- Plug contact of a relay, eight in each: 4,000,000 a year.
- Datum: the socket's top face, on the pin's axis.
- Below it: 2.36 mm across and 11 mm long, to enter a socket where two sprung leaves press with 5 N each.
- Above it: passes a 2.5 mm hole and must stay fixed, without play, to a stack from 0.8 to 7.1 mm up. On some pins the top 0.6 mm of the stack is a copper bracket, which must be connected.
- Other pins receive a 1 mm² stranded lead or a fine coil wire from above, to be joined where a machine can reach all eight at once.
- Carries 10 A; plugged and unplugged by hand at about 4 to 7 N a pin.

A joint that a machine reaches on all eight pins at once has to be at the tips, so the pin is a tube: the wire goes down its 1.5 mm bore and one dip solders the row. The wall is 0.43 mm, and the section 2.6 mm², ample for 10 A.

At four million a year I head it from brass C260 instead of turning it. The slug is cupped, extruded both ways from the collar and pierced. A thin nickel plate keeps the sliding surface clean, and a 0.25 mm chamfer opens the leaves.

The collar is 3.6 mm across and 0.6 mm thick, and stops the pin against the underside of the stack. The upper end is flared to 3.4 mm and clamps stack and bracket together. That stretches the rim by 44%, so the end may need annealing first. Each bracket is soldered to its pin as well.

The model, in FreeCAD:

```python
"""Pin. A tube: the leads are drawn through and soldered at its tip"""

import FreeCAD as App
import Part
from FreeCAD import Vector

PIN_D = 2.36
PIN_LENGTH = 11
PIN_TIP = 0.25
COLLAR_D, COLLAR_H, COLLAR_UP, PIN_BORE, FLARE_D, FLARE_H = 3.6, 0.6, 0.2, 1.5, 3.4, 0.4
SEAT_Z = 23.5
DECK_Z = 30
BRACKET_T = 0.6

flared = True

top = DECK_Z + BRACKET_T - SEAT_Z
tip = Part.makeCone(PIN_D / 2 - PIN_TIP, PIN_D / 2, PIN_TIP, Vector(0, 0, -PIN_LENGTH))
pin = Part.makeCylinder(PIN_D / 2, PIN_LENGTH - PIN_TIP + top, Vector(0, 0, PIN_TIP - PIN_LENGTH))
collar = Part.makeCylinder(COLLAR_D / 2, COLLAR_H, Vector(0, 0, COLLAR_UP))

if flared:
    end_d, end_h = FLARE_D, FLARE_H
else:
    end_d, end_h = PIN_D, FLARE_H * (FLARE_D**2 - PIN_BORE**2) / (PIN_D**2 - PIN_BORE**2)
end = Part.makeCylinder(end_d / 2, end_h, Vector(0, 0, top))

bore = Part.makeCylinder(PIN_BORE / 2, PIN_LENGTH + top + end_h + 2, Vector(0, 0, -PIN_LENGTH - 1))

result = pin.multiFuse([tip, collar, end]).cut(bore).removeSplitter()
Part.show(result)
```
